This panel closes the bottom of a clear, airtight bench cabinet, 1,000 a year, and passes the loaded weight of about 285 N from the side walls to four feet. Measured from the middle of the front edge at the underside, the acrylic side walls stand at x = ±142.9 mm, the door's gasket presses on the front edge at y = 0, and the acrylic back lies at y = 285.8; the feet are centred at x = ±131, y = 13 and 272.8. M2.5 screws reach 7.1 mm in from each wall at y = 38.9, 142.9 and 246.9, and from the back at x = 0 and ±101.6, all at z = 4.75; a tray with 10 N of desiccant slides on top, and the cabinet is used from -20 to 50 °C.

The panel must seal on all four edges and take screws in three of them. Acrylic bonds to its acrylic neighbours with solvent and shrinks with them in the cold.

It is a plain square, 285.8 × 285.8 mm, routed from 9.5 mm cast sheet. That thickness puts the screw line at mid-height, with 3.5 mm of acrylic above and below an M2.5 thread, and gives the gasket a rim 9.5 mm wide. The feet stand only 11.9 mm in from the walls, so the weight hardly bends the panel.

The nine holes are threaded 9.5 mm deep and drilled to 11, so a screw reaching 7.1 mm cannot bottom. They are blind, and no air gets through. The panel is annealed at 80 °C after the last hole, because solvent cement crazes edges that still hold machining stress.

CAD program (CadQuery, mm):

```python
"""Floor."""

import cadquery as cq

WIDTH = 304.8
WALL = 9.5
INSIDE = WIDTH - 2 * WALL  # clear width and depth
M25 = 2.5
M25_CORE = 2.05
EDGE_HOLE = (9.5, 11)
FLOOR_PITCH, BACK_PITCH = 104, 101.6
FLOOR_SCREW_YS = [INSIDE / 2 + FLOOR_PITCH * i for i in (-1, 0, 1)]
BACK_FLOOR_SCREWS = [(BACK_PITCH * i, WALL / 2) for i in (-1, 0, 1)]


def tapped_hole(mouths, thread, drill, d=M25, core=M25_CORE):
    return mouths.cboreHole(core, d, thread, drill)


panel = cq.Workplane("XY").box(INSIDE, INSIDE, WALL, centered=(True, False, False))

right = cq.Workplane("YZ", origin=(INSIDE / 2, 0, 0))
mouths = panel.copyWorkplane(right).pushPoints([(y, WALL / 2) for y in FLOOR_SCREW_YS])
panel = tapped_hole(mouths, *EDGE_HOLE)

left = cq.Workplane("ZY", origin=(-INSIDE / 2, 0, 0))
mouths = panel.copyWorkplane(left).pushPoints([(WALL / 2, y) for y in FLOOR_SCREW_YS])
panel = tapped_hole(mouths, *EDGE_HOLE)

back = cq.Workplane("ZX", origin=(0, INSIDE, 0))
mouths = panel.copyWorkplane(back).pushPoints([(z, x) for x, z in BACK_FLOOR_SCREWS])
panel = tapped_hole(mouths, *EDGE_HOLE)

result = panel
```
